- Plain bearing for the pivots and track rollers of a scissor lift, 12 per lift, 480 a year.
- Pivot eyes: 70 mm wide with a 48 mm bore. One bush enters from each side, and grease arrives at the eye's middle through the pin.
- Track rollers: 48 mm bore, 36 mm long, one bush each. Grease comes out about midway along the bush.
- Pins: hardened and ground, 39.8 mm in the eyes and 39.9 mm in the rollers.
- Beside an eye there are 5.5 mm to the fork, partly filled by 40 × 50 mm shim rings. Beside a roller there are 3 mm to the arm.
- Load: up to 35 kN on a bush in an eye, 20 kN in a roller.
- Motion: 24° swings in the eyes and slow rolling in the rollers, a few times an hour. Grinding dust is about.

Slow swings under high load suit greased bronze. A rolling bearing would dent where it always stops. I turn the bush from cast phosphor bronze tube, with bore and seat in one chucking so that they run true.

The length is 32 mm. Two bushes then leave 6 mm between them in a 70 mm eye, a ring-shaped store where the pin's grease comes out. In the roller one bush fits with 4 mm to spare. The pressure is 35,000 / (40 × 32) = 27 MPa in an eye, and less in a roller.

A flange, 58 mm across and 2.5 mm thick, takes the side rubbing. Beside a roller it leaves 0.5 mm of play, and beside an eye 3 mm for the shims and play.

The seat is 0.06 mm over 48, a light press fit. Even if the 40 mm bore closes by as much, the thicker pin keeps 0.04 mm. A chamfer at the inner end leads the bush in.

The model, in build123d:

```python
"""Pivot bush."""

import math
from functools import cache
from build123d import *

PIN_D = 40
PIVOT_BUSH = (PIN_D, 48, 32)
BUSH_FLANGE = 2.5
BUSH_PRESS = 0.06


def chamfered(profile):
    """The corners (radius, z) of a turned section; a third number chamfers that corner."""
    out = []
    for before, (r, z, *c), after in zip(profile[-1:] + profile[:-1], profile, profile[1:] + profile[:1]):
        out += [(r + c[0] * (p[0] - r) / (far := math.dist(p[:2], (r, z))), z + c[0] * (p[1] - z) / far) for p in (before, after)] if c else [(r, z)]
    return out


def turned(profile, mode=Mode.ADD):
    revolve(Face(Wire.make_polygon([(r, 0, z) for r, z in chamfered(profile)])), Axis.Z, mode=mode)


def bush_profile(inside, outside, length):
    r = (outside + BUSH_PRESS) / 2
    return [(inside / 2, BUSH_FLANGE, 0.5), (outside / 2 + 5, BUSH_FLANGE), (outside / 2 + 5, 0), (r, 0), (r, -length, 1), (inside / 2, -length, 0.5)]


@cache
def make_pivot_bush():
    with BuildPart() as part:
        turned(bush_profile(*PIVOT_BUSH))
    return part.part


result = make_pivot_bush()
```
